The front of a protection relay must be sealed to IP54 over its display, lamps and keys, which crews press in work gloves. Positions are (x, y) from the front's centre, in mm.
- The face has a recess 96.4 square and 0.15 deep, corner radii 1.7.
- Display: 64.5 x 16 at (0, 26). Eight lamps lie along y = 0, 10 apart. Both must show through.
- Seven 9 mm keys: a cross of five, 14 apart, round (24, -24), and two at (-18, -10) and (-18, -24). They stand 0.15 under the recess floor and travel 0.25. The face is cut away for at least 2.5 round them.
- Key force: 6 N at most, of which the switch takes 1.6 N.
- A USB well, 13.8 across at (-33, -37.8), has a 16 mm rubber lid. The lid's 3.2 mm anchor stem at (-33, -21.4) has a 5.5 mm head.
- Yearly need: 20,000.

One unbroken film over keys, lamps and display leaves only two openings to seal. I use polyester, which takes repeated flexing, 0.15 mm thick so that it lies flush in the recess. A steel-rule die cuts it to 96 mm square, 0.2 mm clear on each side, with 1.5 mm corner radii.

The keys push through the film, which moves 0.15 + 0.25 = 0.4 mm. Stuck down 0.4 mm from a key's edge, it would stretch by 41%. The adhesive is therefore left off wherever the face is cut away. Over the narrowest free strip, 2.5 mm, the stretch is √(2.5² + 0.4²) / 2.5 - 1 = 1.3%.

The key force is not yet proven. The switch leaves 6 - 1.6 = 4.4 N for the film. Polyester of about 4,000 N/mm², stretched by 1.3%, pulls with 4,000 × 0.013 × 0.15 = 7.8 N per mm of key edge, and 0.4 / 2.53 of that, 1.2 N per mm, pushes back on the key. Less than 4 mm of edge at that pull would use up the 4.4 N, though the film eases it by slipping over the key's top. Before the die is ordered, a sample must be pressed over the key at (24, -10), which has this narrowest strip. If that takes more than 6 N, the film must be thinner, 0.1 mm.

The two holes serve the USB lid. One is 14.4 mm across, so the 16 mm lid still covers its edge by 0.8 mm all round. The other is 3.8 mm, clear of the anchor's stem and hidden under its head. Display and lamps need no holes, because the print stops there and the film is clear.

CAD program (build123d, mm):

```python
"""Overlay."""

from build123d import *

OVERLAY = 96
OVERLAY_R = 1.5
OVERLAY_T = 0.15
USB_AT, ANCHOR_UP = (-33, -37.8), 16.4
ANCHOR_AT = (USB_AT[0], USB_AT[1] + ANCHOR_UP)
WELL_D = 13.8
STEM_D = 3
OVERLAY_HOLES = [(WELL_D + 0.6, USB_AT), (STEM_D + 0.8, ANCHOR_AT)]
CUT = Mode.SUBTRACT


def rects(w, h, z, at=((0, 0),), r=0):
    with BuildSketch(Plane.XY.offset(z)) as sketch:
        with Locations(*at):
            RectangleRounded(w, h, r) if r else Rectangle(w, h)
    return sketch.sketch


def discs(d, z, at=((0, 0),)):
    with BuildSketch(Plane.XY.offset(z)) as sketch:
        with Locations(*at):
            Circle(d / 2)
    return sketch.sketch


with BuildPart() as overlay:
    extrude(rects(OVERLAY, OVERLAY, 0, r=OVERLAY_R), OVERLAY_T)
    for d, at in OVERLAY_HOLES:
        extrude(discs(d, 0, [at]), OVERLAY_T, mode=CUT)

result = overlay.part
```
